A quadcopter's camera hangs between two upright side plates, and this is one of them. Take the camera's tilt axis as datum. The lower plate's top face is 13 mm below it, with a round-ended slot 2.1 wide and 17 long, centred 2.5 behind the axis, through 2.5 mm of sheet. The top plate's seat is 14.5 above the axis; that plate will be slotted to suit. The camera has two M2 threads on each side, one on the axis and one 6 mm below it when level. It must tilt its lens up by 45° and no further, and stay where it is set by the squeeze of its screws. Posts before and behind leave 14.4 mm of room ahead of the axis and 19.9 behind. The plate is pushed in by hand, should be light, and must not conduct. We need 400 a year.

A flat, light insulator with tabs suits 2 mm phenolic laminate, routed. The plate is 27.5 mm high, the full distance between the two plates, and 33.3 long, within the room between the posts.

The lower tab is 16 mm wide and reaches 2.2 down, so it stays 0.3 inside the 2.5 mm sheet. Its corners bite the slot's round ends and hold it during assembly. An upper tab, 23 wide and 1.8 high, locks into the top plate. A router can't cut a sharp inside corner, so 1.1 mm radius reliefs beside each tab let the shoulders seat flat.

The pivot hole is 2.2. The second screw runs in a 2.2 mm wide arc slot of 6 mm radius. Its length allows for the screw's play, so its ends stop the camera at level and 45°, give or take the 1° that the pivot hole's own 0.1 mm of play leaves. A six-sided window, 15 x 6, behind the camera saves mass.

CAD program (build123d, mm):

```python
"""Camera plate, nose toward -x. The tilt axis lies at x = -52.5, y = 13, and y = 0 is the lower plate's top face.

The constants use the craft's y and z: its y is x here, and its z is 5.5 more than y here.
"""

import math
from build123d import *

SIDES = (-1, 1)
M2_CLEAR = 2.2
LOWER_T = 2.5
ARM_T = 5.5
UPPER_T = 2
CHEEK_T = 2
LOWER_Z = 3
ARM_Z = LOWER_Z + LOWER_T
UPPER_Z = ARM_Z + ARM_T
DECK_Z = UPPER_Z + UPPER_T
POST_SHORT = 20
TOP_Z = DECK_Z + POST_SHORT  # seat of the top plate
WINDOW_R = 1.6
CHEEK_FRONT, CHEEK_REAR, CHEEK_TABS, CHEEK_RELIEF = -66.8, -33.5, (-58, -42), 1.1
CHEEK_CREST, CHEEK_WINDOW = (-61, -38), (-40.5, 19.5, 15, 6)  # the top plate's tab; a window (y, z, height, width)
CAMERA_Y, CAMERA_Z, TILT = -52.5, 18.5, 45  # from 30 degrees the camera's lens hood rises past the top plate's seat; that plate needs a notch 15 wide, back to 3.5 ahead of the axis
TILT_ARM = 6  # a second screw under the pivot runs in an arc, whose ends stop the tilt


def rounded(corners):
    """A face through (x, y, radius) corners."""
    with BuildSketch(mode=Mode.PRIVATE) as sketch:
        with BuildLine():
            FilletPolyline(*[c[:2] for c in corners], radius=[c[2] for c in corners], close=True)
        make_face()
    face = sketch.faces()[0]
    return face if face.normal_at().Z > 0 else -face


def window(y, length, width):
    """A six-sided lightening window, centred on x = 0."""
    straight = length / 2 - width * 0.3
    return rounded([(0, y + length / 2, WINDOW_R), (-width / 2, y + straight, WINDOW_R), (-width / 2, y - straight, WINDOW_R),
                    (0, y - length / 2, WINDOW_R), (width / 2, y - straight, WINDOW_R), (width / 2, y + straight, WINDOW_R)])


def cheek_outline():
    """The camera plate, x along the craft and y upward from the lower plate."""
    high = TOP_Z - ARM_Z
    with BuildSketch(mode=Mode.PRIVATE) as sketch:
        add(rounded([(CHEEK_FRONT, 0, 1), (CHEEK_REAR, 0, 1), (CHEEK_REAR, high, 1), (CHEEK_FRONT, high, 1)]))
        add(rounded([(CHEEK_TABS[0], 0.3 - LOWER_T, 0.5), (CHEEK_TABS[1], 0.3 - LOWER_T, 0.5), (CHEEK_TABS[1], 3, 0.5), (CHEEK_TABS[0], 3, 0.5)]))
        add(rounded([(CHEEK_CREST[0], high - 3, 0.5), (CHEEK_CREST[1], high - 3, 0.5), (CHEEK_CREST[1], high + 1.8, 0.5), (CHEEK_CREST[0], high + 1.8, 0.5)]))
        with Locations(*[(x + side * CHEEK_RELIEF, y) for ends, y in ((CHEEK_TABS, 0), (CHEEK_CREST, high)) for x, side in zip(ends, SIDES)]):
            Circle(CHEEK_RELIEF, mode=Mode.SUBTRACT)  # lets the router clear each tab's corners
    return sketch.face()


def cheek_window():
    y, z, high, wide = CHEEK_WINDOW
    return Pos(y, 0) * window(z - ARM_Z, high, wide)


def tilt_slot():
    play = math.degrees((M2_CLEAR - 2) / 2 / TILT_ARM)
    with BuildSketch(mode=Mode.PRIVATE) as sketch:
        with BuildLine(mode=Mode.PRIVATE) as path:
            CenterArc((CAMERA_Y, CAMERA_Z - ARM_Z), TILT_ARM, 270 - TILT + play, TILT - 2 * play)
        SlotArc(path.edge(), M2_CLEAR)
    return sketch.face()


with BuildPart() as part:
    extrude(cheek_outline(), CHEEK_T, dir=(0, 0, 1))
    extrude([cheek_window(), tilt_slot()], CHEEK_T, dir=(0, 0, 1), mode=Mode.SUBTRACT)
    with Locations((CAMERA_Y, CAMERA_Z - ARM_Z)):
        Hole(M2_CLEAR / 2)

result = part.part
```
